- Internal gear, fixed in its housing, for both planetary stages of an exoskeleton's shoulder drive.
- Datum: the shoulder in the aluminium housing that its end rests on. The housing's bore is 62.
- Planets, three a stage: 18 teeth, module 1, 20 degrees, 20 over the tips, on an orbit of 18 radius. The suns also have 18 teeth.
- Planet teeth lie 0.7 to 7.9 and 14.2 to 21.4 from the shoulder.
- A carrier, 54 across, turns relative to the housing and begins 22 from the shoulder.
- An M3 set screw in the housing's wall points at it, 17.5 from the shoulder.
- Peak torque at the output carrier is 28 N m, after two stages of 4:1.
- Grease for life. 300 a year.

Planets of 18 teeth round a sun of 18 need a ring of 54. Both stages use the same teeth, so one set runs right through and can be broached in a pass.

The tips need care. At the usual height they would lie at 26.0 mm radius, but these planets' flanks are true involutes only for a ring tip beyond 26.1. I cut the addendum to 0.8 and bore the ring to 52.4, so the tips lie at 26.2.

At peak each output planet presses on the ring with 28 / (3 × 0.018) / 2 = 259 N. Quenched and tempered 42CrMo4 takes that, and it can be turned and broached as delivered, with no hardening afterwards to distort a thin ring. The wall behind the tooth roots is 2.8.

The outside is 0.09 over the housing's bore. The press fit holds the torque, and the set screw backs it up. A length of 21.5 covers both planets and keeps 0.5 off the carrier.

The part in CadQuery (millimetres):

```python
"""Ring gear. The housing's shoulder lies at z = 33.5; distances from it run toward -z."""

import math
import cadquery as cq

MODULE = 1
RING_TEETH = 54
BACKLASH = 0.08
RING_D = 62
RING_Z = (12, 33.5)
RING_GRIP = 0.09


def polar(r, angle):
    return (r * math.cos(math.radians(angle)), r * math.sin(math.radians(angle)))


RING_BORE = MODULE * (RING_TEETH - 1.6)
RING_H = RING_Z[1] - RING_Z[0]


def ring_gaps():
    """20 degree involute teeth, the first one on +x."""
    pitch, pressure = MODULE * RING_TEETH / 2, math.radians(20)
    base, root, tip = pitch * math.cos(pressure), pitch - 0.9 * MODULE, pitch + 1.25 * MODULE
    step = 360 / RING_TEETH

    def flank(r, angle, hand):
        roll = math.acos(base / r)
        half = (math.pi * MODULE / 2 + BACKLASH) / (2 * pitch) + math.tan(pressure) - pressure - math.tan(roll) + roll
        return polar(r, angle + hand * math.degrees(half))

    sketch = cq.Workplane("XY", origin=(0, 0, RING_Z[0])).moveTo(*flank(root, 0, -1))
    for angle in (k * step for k in range(RING_TEETH)):
        sketch = (
            sketch
            .threePointArc(flank((root + pitch) / 2, angle, -1), flank(pitch, angle, -1))
            .threePointArc(flank((pitch + tip) / 2, angle, -1), flank(tip, angle, -1))
            .threePointArc(polar(tip, angle), flank(tip, angle, 1))
            .threePointArc(flank((pitch + tip) / 2, angle, 1), flank(pitch, angle, 1))
            .threePointArc(flank((root + pitch) / 2, angle, 1), flank(root, angle, 1))
            .threePointArc(polar(root, angle + step / 2), flank(root, angle + step, -1))
        )
    return sketch.close().extrude(RING_H)


ring = (
    cq.Workplane("XY", origin=(0, 0, RING_Z[0]))
    .circle((RING_D + RING_GRIP) / 2)
    .extrude(RING_H)
    .faces(">Z")
    .chamfer(0.6)
    .faces(">Z")
    .workplane(origin=(0, 0, RING_Z[1]))
    .hole(RING_BORE)
    .cut(ring_gaps().rotate((0, 0, 0), (0, 0, 1), 180 / RING_TEETH))
)

result = ring
```
